The last gear of a toy's twist drive must let go before anything breaks, for instance when a child forces the car. It turns its shaft only through a sprung dog.

Datum: the face of the shaft's collar.
- Shaft Ø2.5, collar Ø4.2.
- Driving pinion: PA6, 10 teeth, module 0.5, 20°, shift +0.3, axis 10 mm away, from -0.7 to 2.7 mm.
- Dog: PA6, bore Ø6, seated at 2.9 mm by a spring with 14 N that stiffens by 5.6 N/mm. Its face will be cut to match this gear.
- Four claws round the dog, inner radius 5 mm, tips at 3.2 mm.

It should slip at about 0.075 N·m, in both directions alike. Reckon with friction 0.2; claws and collar add some 0.015 N·m. Worn dry it may reach 0.095. Quantity: 200,000 a year.

Slipping has to be repeatable and the same both ways, so the gear's face has four symmetrical ridges with 30° flanks. They are 0.6 mm high. The dog sits 0.1 mm off the face, so it must lift 0.5 mm, and the spring then presses with 14 + 0.5 × 5.6 = 17 N. At a mean radius of 4 mm this gives 17 × 0.004 × 0.88 = 0.06 N·m, and claws and collar bring it to 0.075.

The ridges run from 3.4 to 4.6 mm radius. That keeps them outside the dog's bore and lets them pass inside the claws.

The teeth follow from the distance: 2 × 10 / 0.5 - 10 = 30. At worst they carry 0.095 / 0.0075 = 13 N. The gear is 2.8 mm thick and covers the whole end of the pinion. It is moulded in acetal, which slides well on nylon, and has a 2.6 mm bore.

CAD program (CadQuery, mm):

```python
"""Clutch gear."""

import math
import cadquery as cq

MODULE = 0.5
SHIFT = 0.3
WHEEL_BACKLASH = 0.07
Z_WHEEL = 30
RUN_PLAY = 0.1
TWIST_D = 2.5
CLUTCH_FACE = 2.8
RAMP_H = 0.6
RAMP_ANGLE = 30
RAMP_R = (3.4, 4.6)


def sin(a):
    return math.sin(math.radians(a))


def cos(a):
    return math.cos(math.radians(a))


def tan(a):
    return math.tan(math.radians(a))


def teeth(count, module=MODULE, shift=-SHIFT, addendum=1, backlash=WHEEL_BACKLASH):
    """An involute gear outline, with a tooth on +x."""
    pitch = module * count / 2
    base, root, tip = pitch * cos(20), pitch + module * (shift - 1.25), pitch + module * (shift + addendum)
    mid = (base + tip) / 2

    def involute(r):
        a = math.acos(min(1.0, base / r))
        return math.degrees(math.tan(a) - a)

    def half(r):
        thickness = module * (math.pi / 2 + 2 * shift * tan(20)) - backlash
        return math.degrees(thickness / (2 * pitch)) + involute(pitch) - involute(r)

    def spot(r, a):
        return (r * cos(a), r * sin(a))

    step = 360 / count
    outline = cq.Workplane("XY").moveTo(*spot(root, half(base) - step))
    for k in range(count):
        at = k * step
        outline = (
            outline
            .lineTo(*spot(root, at - half(base)))
            .lineTo(*spot(base, at - half(base)))
            .threePointArc(spot(mid, at - half(mid)), spot(tip, at - half(tip)))
            .lineTo(*spot(tip, at + half(tip)))
            .threePointArc(spot(mid, at + half(mid)), spot(base, at + half(base)))
            .lineTo(*spot(root, at + half(base)))
        )
    return outline.close()


def bore(d, length, lead=0.2):
    """A shaft's hole from z = 0, with a lead-in at both mouths."""
    return (
        cq.Workplane("XZ")
        .polyline([(0, 0), (d / 2 + lead, 0), (d / 2, lead), (d / 2, length - lead), (d / 2 + lead, length), (0, length)])
        .close()
        .revolve(360, (0, 0), (0, 1))
    )


def ramp(z):
    """A ridge, on whose flanks the clutch slips."""
    foot = 0.1 + (RAMP_H + 0.2) / tan(RAMP_ANGLE)
    return (
        cq.Workplane("YZ", origin=(RAMP_R[0], 0, 0))
        .polyline([(-foot, z - 0.2), (foot, z - 0.2), (0.1, z + RAMP_H), (-0.1, z + RAMP_H)])
        .close()
        .extrude(RAMP_R[1] - RAMP_R[0])
    )


gear = teeth(Z_WHEEL).extrude(CLUTCH_FACE)
for k in range(4):
    gear = gear.union(ramp(CLUTCH_FACE).rotate((0, 0, 0), (0, 0, 1), 90 * k))
gear = gear.cut(bore(TWIST_D + RUN_PLAY, CLUTCH_FACE))

result = gear
```
